- One of a pair of linings in a slipping clutch, which protects a robot joint's gear when its brake catches.
- The plates turn with a 25 mm steel shaft that has two flats 23.8 mm apart. Between them lies a hardened, ground steel star with a 36 mm disc.
- A spring presses the stack with 390 N. It must slip at about 1.8 N m in all.
- The shaft runs at up to 3,030 rpm; the clutch slips only in emergency stops.
- Closed, dry housing up to about 60 °C, with an optical encoder nearby.
- The stack's height must stay even, as it sets the spring's force.
- 1,200 a year.

The torque fixes the friction I need. With two faces at a mean radius of 15.3 mm, 1.8 / (2 × 390 × 0.0153) = 0.15, which is reasonable for bronze on ground steel. A moulded lining would shed dust beside the encoder.

I laser-cut the plate from rolled phosphor bronze, 1 mm thick. Rolled sheet has an even thickness, so the spring's force stays where it was set. Tumbling takes off the burr, which would otherwise hold the faces apart.

At 36 mm across it covers the whole of the star's disc, at 390 / 519 = 0.75 MPa. The bore has two flats 24 mm apart, which drive it from the shaft with 0.2 mm of play, so it can still slide as it wears.

CAD program (FreeCAD, mm):

```python
"""Large friction plate."""

import FreeCAD as App
import Part
from FreeCAD import Vector

LINING_T = 1
LINING_PLAY = 0.2
SHAFT_FLAT = 0.6

journal = 25
clutch_d = 36

plate = Part.makeCylinder(clutch_d / 2, LINING_T)

bore_w = journal - 2 * SHAFT_FLAT + LINING_PLAY
bore = Part.makeCylinder((journal + LINING_PLAY) / 2, LINING_T)
flats = Part.makeBox(bore_w, clutch_d, LINING_T, Vector(-bore_w / 2, -clutch_d / 2, 0))

result = plate.cut(bore.common(flats))
Part.show(result)
```
